- The part is the fixed side stop for a row of copper backing bars on top of a welding mandrel. It keeps their groove on the seam line.
- Datum: the seam's vertical plane and the mandrel's flat top.
- Bars: six, each 60 mm wide and 20 mm high, centred on the seam, 3180 mm in all. They are slid out lengthwise when worn.
- From the opposite side one M6 set screw presses each bar against this part, at mid-length and 7 mm above the mandrel's top.
- The mandrel's top is 180 mm wide.
- Shells from 500 mm across lie on the bars and curve down past this part. They must not touch it.
- Heat and spatter from welding above.
- Needed: three a year.

A straight edge 30 mm from the seam plane is all the bars need, so this is a plain strip of bright flat bar, 16 x 14 mm, sawn to 3180 mm and welded to the mandrel. Bright bar is smooth enough to serve as the stop without machining. S235 welds easily. Over this length the bar can bow by some millimetres as bought, so it is clamped to a straightedge, 30 mm from the seam plane, before it is welded. The weld is laid in short runs along the outer edge only, as a bead on the inner side would hold the bars off.

The height comes from the smallest shell. The strip's outer edge is 46 mm from the seam, where a 500 mm shell has dropped 250 - √(250² - 46²) = 4.3 mm. At 14 mm high the strip lies 6 mm below the top of the bars, so the shell clears it.

14 mm still covers more than half of the bar's side, above and below the set screws' push. One unbroken length gives all six bars the same line, and there are no joints to catch them as they slide out.

CAD program (CadQuery, mm):

```python
"""Bar guide. x runs along the seam, whose plane is y = 0; the mandrel's top lies at z = 1950."""

import cadquery as cq

SEAM_X = 57
MANDREL_Z = (1690, 1950)
BAR_PITCH = 530
BAR_W = 60
BAR_COUNT = 6
BAR_STRIP = (16, 14)

result = (
    cq.Workplane("XY", origin=(SEAM_X, BAR_W / 2, MANDREL_Z[1]))
    .box(BAR_COUNT * BAR_PITCH, *BAR_STRIP, centered=(True, False, False))
)
```
